The open end of a robot's wrist has to be closed round the turning tool flange. Datum: the wrist's end face, on the axis; heights outward.

- Wrist: aluminium casting, 92 mm outside, with an 82 mm bore 5 mm deep.
- The tool flange is 63 mm across and turns. Its tool face stands at +11 mm, and wide tools need 5 mm of air behind that face.
- A bought shaft seal, 63 x 69 x 4 mm, sits here from −1 to +3 mm.
- Screw heads of the drive inside reach up to −3 mm, out to 34 mm from the axis.
- The part must come off again when the drive is changed.
- Coolant splashes; no load but the seal's drag.
- 100 a year.

Only the seal's drag loads this ring, so it is about fit. It must hold the seal true to the flange, and turning gives all the diameters on one axis. I start from 6061 tube, because most of a solid bar would become chips.

A spigot of 81.95 mm goes 4.5 mm into the wrist and centres the ring. It is set in sealant, so it is tight yet can be drawn out for service. The outer flange is 92 mm across, flush with the wrist, and 3 mm thick, which leaves 8 mm behind the tool's face.

The seal sits in a 69 mm bore, 4 mm deep, against a lip 1 mm thick. The lip's 65 mm hole is 1 mm larger all round than the turning flange. Its back lies at −2 mm, 1 mm above the drive's screw heads. The ring is painted, with its fits masked.

The model, in CadQuery:

```python
"""Wrist ring."""

import cadquery as cq

FLANGE_D = 63
WRIST_BORE = 82


def make_wrist_ring():
    """Closes the wrist round the tool flange; z = 0 on the wrist's end."""
    spigot_r = (WRIST_BORE - 0.05) / 2
    spigot_bore_r = (WRIST_BORE - 4) / 2
    recess_r = (FLANGE_D + 6) / 2
    lip_r = (FLANGE_D + 2) / 2
    return (
        cq.Workplane("XZ")
        .polyline([
            (spigot_bore_r, -4.5),
            (spigot_r - 0.5, -4.5),
            (spigot_r, -4.5 + 0.5),
            (spigot_r, 0),
            (92 / 2, 0),
            (92 / 2, 3 - 0.5),
            (92 / 2 - 0.5, 3),
            (recess_r + 0.3, 3),
            (recess_r, 3 - 0.3),
            (recess_r, -1),
            (lip_r, -1),
            (lip_r, -2),
            (spigot_bore_r, -2),
        ])
        .close()
        .revolve(360, (0, 0, 0), (0, 1, 0))
    )


result = make_wrist_ring()
```
